This wall section carries a toy robot's head. Heights count from its lower edge, angles from straight ahead.

- Below: a band 102.4 mm across, with a socket 99.2 mm across and 2.6 mm deep.
- Chassis: four sockets, 5.6 mm across with 2.9 mm holes, radius 43, at ±62° and ±97°, seats at -1.
- Head: edge 101.5 mm across and 2.5 mm thick at 24, dipping to 18 at the rear; the dip is 38 mm wide at the top and 24 mm at the bottom. Four 5.4 mm bosses with 2.05 mm holes, radius 42.3, at ±129° and ±144°, end at 61.
- Knob: 13.4 mm across, at the rear, centred at 18.
- Trim: a loop 4.3 mm wide round the drawing arms' open slot in the front, down to 11.7; its ends, of 12.3 mm radius, are centred at ±92°.
- Inside: a platform 90 mm across tilts above 7.5 and ends 20.5 mm behind the axis.

Leaning on the head pulls up to 52 N at each ±144° boss. Make 100,000 yearly.

The head can only be held from behind, because the front is open. So four tubes rise from this shell to the head's bosses, 62 mm tall, behind the platform's straight edge. Each is 8.2 mm across at the top with a 5.6 mm bore. A 2.6 mm screw goes up the bore and bears on a 2 mm floor. The 52 N pull makes 52 / 28 mm² = 1.9 MPa in the tube. Ribs tie the tubes to the wall.

Four short bosses take the chassis screws. They end at a height of 6 mm, under the tilting platform.

Injection-moulded ABS suits a shell with so many posts. Tubes and bores both taper by 0.7° the same way, so the tube wall stays near 1.3 mm and everything draws straight. The shell itself is 2.5 mm thick at the top. A lip 1.2 mm thick enters the band with 0.3 mm play, and the knob's opening clears it by 0.3 mm.

The part in FreeCAD (millimetres):

```python
"""Middle shell. Z counts from the robot's foot: the lower edge, height 0 in the brief, is at z = 46. Straight ahead is -Y; right, seen from the front, is +X."""

import math
import FreeCAD as App
import Part
from FreeCAD import Vector

HEIGHT = 153
WALL = 2.5  # shells
DRAFT = 0.7  # degrees, on posts, ribs and cores
LEAD_IN = 0.3
FIT = 0.1  # play between mouldings that nest
BIG = 2.6
BIG_PILOT = 2.05
BIG_BOSS = 5.4
TUBE_D, TUBE_BORE, TUBE_FLOOR, TUBE_SOCKET = 8.2, 5.6, 2, 1  # counterbored screw post
BAND_TOP = 46
BAND_TOP_R = 51.2
LIP_H = 2.5
LIP_PLAY = 0.3
SLOT_Z, SLOT_H, SLOT_END = 70, 16, 92  # the slot's round ends are centred this many degrees from the front
TRIM_W = 4.3
TRIM_SEAT = SLOT_H / 2 + TRIM_W
BUTTON_PROUD = 1
HEAD_R = 50.3
HEAD_Z = HEIGHT - BUTTON_PROUD - HEAD_R
SKIRT_DRAFT = 0.85
KNOB_Z = 64
KNOB_D = 13.4
DIP_TOP, DIP_BOTTOM = 19, 12  # half widths of the seam's dip to the knob
DECK_POST_TOP = 45
DOME_BOSS_Z = 107


def sin(a):
    return math.sin(math.radians(a))


def cos(a):
    return math.cos(math.radians(a))


def tan(a):
    return math.tan(math.radians(a))


def ahead(r, angle):
    """The point r from the axis, so many degrees to the right of straight ahead."""
    return r * sin(angle), -r * cos(angle)


def both(*points):
    """Points and their mirror images, left first."""
    return [(s * x, y) for x, y in points for s in (-1, 1)]


DECK_POSTS = both(ahead(43, 62), ahead(43, 97))
HEAD_POSTS = both(ahead(42.3, 129), ahead(42.3, 144))


def discs(places, d, z0, z1):
    return [Part.makeCylinder(d / 2, z1 - z0, Vector(x, y, z0)) for x, y in places]


def posts(places, d, root, tip):
    """Drafted round posts or cores, d across at the tip."""
    wide = d / 2 + (tip - root) * tan(DRAFT)
    return [Part.makeCone(wide, d / 2, tip - root, Vector(x, y, root)) for x, y in places]


def bores(places, d, mouth, end):
    """Straight holes with a lead-in at the mouth."""
    way = Vector(0, 0, math.copysign(1, end - mouth))
    shapes = []
    for x, y in places:
        start = Vector(x, y, mouth)
        shapes.append(Part.makeCylinder(d / 2, abs(end - mouth), start, way))
        shapes.append(Part.makeCone(d / 2 + LEAD_IN, d / 2, LEAD_IN, start, way))
    return shapes


def pilots(places, d, mouth, end):
    """Drafted holes for thread-forming screws, d across at the middle of the grip."""
    return (posts(places, d - 2 * (end - mouth - 2.5) * tan(DRAFT), mouth, end)
            + bores(places, d, mouth, mouth + LEAD_IN))


def rib(a, b, t, root, tip):
    """A drafted wall from a to b, t thick at the tip."""
    length = math.hypot(b[0] - a[0], b[1] - a[1])
    height = tip - root
    grow = height * tan(DRAFT)
    # the wedge narrows along its Y, which is then stood upright
    wall = Part.makeWedge(-grow, 0, -t / 2 - grow, -t / 2, 0,
                          length + grow, height, t / 2 + grow, t / 2, length)
    wall.rotate(Vector(0, 0, 0), Vector(1, 0, 0), 90)
    wall.rotate(Vector(0, 0, 0), Vector(0, 0, 1), math.degrees(math.atan2(b[1] - a[1], b[0] - a[0])))
    wall.translate(Vector(a[0], a[1], root))
    return wall


def ties(places, out_to, t, root, tip):
    """Ribs from round posts straight out to the shell."""
    return [rib((x, y), (x * out_to / math.hypot(x, y), y * out_to / math.hypot(x, y)), t, root, tip)
            for x, y in places]


def screw_tubes(places, root, seat):
    """Posts that carry a boss at height seat, in a shallow socket."""
    return posts(places, TUBE_D, root, seat + TUBE_SOCKET)


def screw_tube_cores(places, mouth, seat):
    return (posts(places, TUBE_BORE, mouth, seat - TUBE_FLOOR)
            + discs(places, BIG + 0.3, seat - TUBE_FLOOR, seat)
            + bores(places, BIG_BOSS + 2 * FIT, seat + TUBE_SOCKET, seat))


def turned(*points, sweep=360, start=0):
    """A profile of (radius, z) revolved about z, from start degrees on."""
    corners = [Vector(r, 0, z) for r, z in points]
    profile = Part.Face(Part.makePolygon(corners + corners[:1]))
    solid = profile.revolve(Vector(0, 0, 0), Vector(0, 0, 1), sweep)
    solid.rotate(Vector(0, 0, 0), Vector(0, 0, 1), start)
    return solid


def skirt_r(z):
    return HEAD_R + (HEAD_Z - z) * tan(SKIRT_DRAFT)


def slot(half):
    """The arm slot, about its middle height: a band with round ends."""
    band = turned((30, -half), (110, -half), (110, half), (30, half), sweep=2 * SLOT_END, start=-90 - SLOT_END)
    for s in (-1, 1):
        end = Part.makeCylinder(half, 80, Vector(0, 0, 30))
        end.rotate(Vector(0, 0, 0), Vector(0, 1, 0), -90)
        end.rotate(Vector(0, 0, 0), Vector(0, 0, 1), 90 + s * SLOT_END)
        band = band.fuse(end)
    return band.removeSplitter()


def under_seam():
    """All that lies below the seam between head and middle shell, which dips to the knob."""
    space = Part.makeBox(240, 240, SLOT_Z, Vector(-120, -120, 0))
    corners = [Vector(x, 40, z) for x, z in
               ((-DIP_TOP, SLOT_Z), (-DIP_BOTTOM, KNOB_Z), (DIP_BOTTOM, KNOB_Z), (DIP_TOP, SLOT_Z))]
    dip = Part.Face(Part.makePolygon(corners + corners[:1])).extrude(Vector(0, 80, 0))
    return space.cut(dip)


def openings():
    """The slot with room for its trim, and the knob's hole."""
    return [slot(TRIM_SEAT).translated(Vector(0, 0, SLOT_Z)),
            Part.makeCylinder(KNOB_D / 2 + 0.3, 70, Vector(0, 40, KNOB_Z), Vector(0, 1, 0))]


top = skirt_r(SLOT_Z)
lip = BAND_TOP_R - WALL + 0.9 - LIP_PLAY
shell = turned((BAND_TOP_R, BAND_TOP), (top, SLOT_Z), (top - WALL, SLOT_Z), (top - WALL - 0.25, BAND_TOP), (top - WALL - 0.2, BAND_TOP - LIP_H),
               (lip - LEAD_IN, BAND_TOP - LIP_H), (lip, BAND_TOP - LIP_H + LEAD_IN), (lip, BAND_TOP))
shell = shell.common(under_seam())
shell = shell.cut(openings()).removeSplitter()

shell = shell.fuse(
    posts(DECK_POSTS, BIG_BOSS, BAND_TOP, BAND_TOP + 6)
    + discs(DECK_POSTS, BIG_BOSS, DECK_POST_TOP, BAND_TOP)
    + ties(DECK_POSTS, top - 1.2, 2, BAND_TOP, BAND_TOP + 5.5)
    + screw_tubes(HEAD_POSTS, BAND_TOP, DOME_BOSS_Z)
    + ties(HEAD_POSTS, top - WALL - 0.5, 1.4, BAND_TOP, SLOT_Z + 3)  # their tops guide the head's edge on, with 0.45 mm play; the sockets centre it
    + ties(HEAD_POSTS, top - 1.2, 1.3, BAND_TOP, SLOT_Z - 0.5)
).removeSplitter()

shell = shell.cut(
    pilots(DECK_POSTS, BIG_PILOT, DECK_POST_TOP, BAND_TOP + 6)
    + screw_tube_cores(HEAD_POSTS, BAND_TOP, DOME_BOSS_Z)
).removeSplitter()

result = shell
Part.show(result)
```
